- Links a servo motor to a long drive shaft in line with it.
- Datum: the motor's mounting face.
- Motor shaft: 20 mm, ending at 50. Its key is 6 wide, stands 2.5 high and lies between 20 and 47.
- Driven shaft: 20 mm, starting at 123, with a shoulder at 151.5. Its key is 6 wide with round ends, stands 2.5 high and lies between 127 and 147.
- Both shafts run inside a tube of 32 mm bore that turns at its own speed.
- The driven shaft's position varies a little from one machine to the next. It must not push on the motor's bearings.
- The motor is pulled straight off for service.
- Torque 33 N m at peak, 3,000 rpm.
- Dry. 300 a year.

With 73 mm between the shaft ends and a 32 mm bore round them, a jaw or bellows coupling has little room. A plain keyed sleeve fits.

It is 42CrMo4 precision tube, faced to 125 mm, broached and honed from both ends. The outside is 30 mm, which leaves 1 mm to the turning tube. The bore is 20 mm, with one 6 mm keyway right through. At the keyway's corners 1.9 mm of wall remain, and 5 away from it.

One end is fixed against the driven shaft's shoulder. The other reaches 23.5 mm over the motor's shaft and slides there. That takes up the difference in length, keeps thrust off the motor and lets it draw straight out. At the peak each key carries 33 N m / 10 mm = 3.3 kN. The driven shaft's has 14 mm of straight flank, 2.5 mm high, so it bears 94 MPa.

The model, in FreeCAD:

```python
"""Coupling. z = 0 is its motor end, 26.5 mm from the motor's mounting face; +z runs toward the driven shaft."""

import FreeCAD as App
import Part
from FreeCAD import Vector

SMALL_KEY = (6, 6, 20, 3.5)
KEY_ROOM = 0.3  # over a key's back
DIAMETER, BORE, LENGTH = 30, 20, 125
EDGE = 1


def tube(d, bore, z0, z1):
    outside = Part.makeCylinder(d / 2, z1 - z0, Vector(0, 0, z0))
    return outside.cut(Part.makeCylinder(bore / 2, z1 - z0, Vector(0, 0, z0)))


def block(x0, x1, y0, y1, z0, z1):
    return Part.makeBox(x1 - x0, y1 - y0, z1 - z0, Vector(x0, y0, z0))


def keyway_reach(bore, key):
    return bore / 2 + key[1] - key[3] + KEY_ROOM


def hub_keyway(bore, key, z0, z1):
    return block(0, keyway_reach(bore, key), -key[0] / 2, key[0] / 2, z0, z1)


coupling = tube(DIAMETER, BORE, 0, LENGTH)
rims = [e for e in coupling.Edges if isinstance(e.Curve, Part.Circle)]
coupling = coupling.makeChamfer(EDGE, rims)
coupling = coupling.cut(hub_keyway(BORE, SMALL_KEY, 0, LENGTH))

result = coupling
Part.show(result)
```
